- Carries the rod from which a spray nozzle hangs, under a motor mount of a crop-spraying multicopter.
- Above: the mount's flat foot, 22 mm along x and 32 mm along y, slit along x through the middle. It has four M3 threads, 6 mm deep, at x = ±7, y = ±11 from the rod's axis.
- Below: the rod, 13 mm in diameter, ending in a shoulder and an M8 x 1 stud 11.6 mm long, whose first 1.6 mm from the shoulder are a thread relief. The shoulder must seat squarely.
- Worst load: a 30 N sideways knock at the nozzle's tip, 164 mm below the rod's shoulder.
- The rod must be replaceable without disturbing the motor mount.
- Pesticide mist, and vibration from a rotor at up to 4,400 rpm.
- 1,600 a year.

A knock gives 30 N x 0.164 m, about 5 N m at the rod's shoulder. A thread cut into the slit foot would be split in half, so the joint needs a piece that bridges the slit. I turn it from 6061 bar: a disc 36 mm across and 7 mm thick, with a 13 mm boss that makes it 12 mm high in all.

The M8 x 1 thread runs right through. The boss gives it 5 mm more length than the disc alone would, so the whole stud is held. Its end face is as wide as the rod and takes the shoulder, so a knock presses on a 13 mm ring instead of only bending the stud.

Four 3.4 mm holes match the foot's threads. They lie 13 mm from the axis, which leaves room for the screw heads between boss and rim. The 0.4 mm of play in the holes lets the screws find their threads when the slit foot has been drawn together. The rod can be unscrewed while the flange stays on the foot. Medium-strength thread lock on its stud and on the four screws keeps the rotor's vibration from loosening them.

The model, in FreeCAD:

```python
"""Rod flange."""

import FreeCAD as App
import Part
from FreeCAD import Vector

CLEAR = {3: 3.4, 4: 4.5, 5: 5.5, 6: 6.6, 8: 9}  # ISO 273 medium
LEAD_IN = 0.5
FLANGE_D, FLANGE_T, FLANGE_H = 36, 7, 12
FLANGE_SCREWS = [(x, y) for x in (-7, 7) for y in (-11, 11)]
ROD_D = 13
ROD_STUD = 8


def round_edges(part, diameter):
    return [e for e in part.Edges
            if isinstance(e.Curve, Part.Circle) and abs(e.Curve.Radius - diameter / 2) < 1e-3]


flange = Part.makeCylinder(FLANGE_D / 2, FLANGE_T, Vector(0, 0, -FLANGE_T))
flange = flange.makeChamfer(LEAD_IN, round_edges(flange, FLANGE_D))
rod = Part.makeCylinder(ROD_D / 2, FLANGE_H, Vector(0, 0, -FLANGE_H))
flange = flange.fuse(rod).removeSplitter()

holes = [Part.makeCylinder(ROD_STUD / 2, FLANGE_H + 2, Vector(0, 0, -FLANGE_H - 1))]
for x, y in FLANGE_SCREWS:
    holes.append(Part.makeCylinder(CLEAR[3] / 2, FLANGE_H + 2, Vector(x, y, -FLANGE_H - 1)))
flange = flange.cut(holes)

result = flange
Part.show(result)
```
